The cable sockets of a home battery's control unit sit in its right side wall. This part sinks them below the surface, so that nothing knocks them. Datum: the middle of the opening on the 1.5 mm wall's inner face, x to the right and y up, seen from outside.

- Five sockets with M20 threads and 28 mm flanges: power at (-42, -20) and (0, -20), data at (-42, 20), (0, 20) and (42, 20).
- One M6 press-in earth stud at (42, -20).
- Socket heads project up to 22 mm and must end below the wall's outer face.
- Leads bend behind the sockets, so the part may reach at most 35 mm inward.
- The wall is coated steel, with an opening of 140 × 90 mm and 16 mm corners; the joint with it must be watertight (IP65).
- Hands reach in to plug and unplug.
- 10,000 a year.

A box folded from sheet would have four corner seams to seal. A drawn cup has none, so only its flange needs a watertight weld. I draw it from 1.5 mm DC01, the same steel as the wall, and coat both together.

The floor lies 28 mm behind the wall's inner face. With the wall's 1.5 mm, the 22 mm socket heads end 7.5 mm below the surface. The well is 131 × 81 mm inside. After the 4.5 mm radius at the bottom, 122 × 72 mm of floor stays flat, which holds all the 28 mm flanges: together they span 112 × 68 mm.

Corners of 11.5 mm radius let the metal flow to that depth, 2.4 times the radius; a second stroke then sets the final radii. The mouth is rounded too, and the flange beyond it leaves 6 mm of flat land for the laser weld. But the rounding widens the mouth by 4.5 mm all round. If the well were as wide as the opening, the wall's cut edge would overhang the mouth by that much: it would catch a hand on the way out, and hold water along the bottom. So I draw the well 4.5 mm smaller than the opening all round, and its mouth ends at the wall's edge, at 140 × 90 mm with 16 mm corners.

This costs finger room: between the flanges and the well's sides, 6.5 mm stay above and below, and 9.5 mm at the ends. Fingers find more between neighbouring flanges, 14 mm side by side and 12 mm between the rows, and toward the corners, 12.5 mm.

Socket holes are 20.3 mm, with a 6 mm hole for the stud. All are pierced after drawing, since the draw would distort them.

The model, in build123d:

```python
"""Port well. Sinks the ports into the right side; z points inward, so x is mirrored"""

from build123d import *

WALL = 1.5
DRAW_R, DIE_R, WELD_LAND = 4.5, 3, 6  # drawn pieces
EARTH_STUD_D = 6
PORT_WELL = (140, 90, 16)
PORT_DEPTH = 28
PORT_HOLE = 20.3
DC_PORTS = [(-42, -20), (0, -20)]
PORT_EARTH = (42, -20)
DATA_PORTS = [(x, 20) for x in (-42, 0, 42)]


def rounded(size, grow=0, plane=Plane.XY, at=((0, 0),)):
    """Rectangles of size (x, y, corner radius), grown all round."""
    with BuildSketch(plane) as outline:
        with Locations(*at):
            RectangleRounded(size[0] + 2 * grow, size[1] + 2 * grow, max(size[2] + grow, 0.5))
    return outline.sketch


def discs(d, at=((0, 0),), plane=Plane.XY):
    with BuildSketch(plane) as outline:
        with Locations(*at):
            Circle(d / 2)
    return outline.sketch


def flat_at(part, z):
    """The largest level face of a part at height z."""
    return part.faces().filter_by(Plane.XY).filter_by(lambda f: abs(f.center().Z - z) < 0.01).sort_by(SortBy.AREA)[-1]


def pierce(sketch, reach=200):
    """Cuts a sketch through the part that is being built, to both sides of its plane."""
    extrude(sketch, reach, both=True, mode=Mode.SUBTRACT)


def drawn_cup(outline, depth, taper=0):
    """A flanged cup, open downward; outline(grow) is its inside, grown all round."""
    with BuildPart() as part:
        extrude(outline(WALL + DIE_R + WELD_LAND), WALL)
        extrude(outline(WALL), depth + WALL, taper=taper)
        extrude(outline(0), depth, taper=taper, mode=Mode.SUBTRACT)
        fillet(flat_at(part, depth).edges(), DRAW_R)
        fillet(flat_at(part, depth + WALL).edges(), DRAW_R + WALL)
        fillet(flat_at(part, WALL).inner_wires()[0].edges(), DIE_R)
        fillet(flat_at(part, 0).inner_wires()[0].edges(), DIE_R + WALL)
    return part.part


with BuildPart() as part:
    add(drawn_cup(lambda grow: rounded(PORT_WELL, grow - DIE_R - WALL), PORT_DEPTH))  # its rounded mouth ends at the wall's opening
    pierce(discs(PORT_HOLE, [(-x, y) for x, y in DC_PORTS + DATA_PORTS]))
    pierce(discs(EARTH_STUD_D, [(-PORT_EARTH[0], PORT_EARTH[1])]))

result = part.part
```
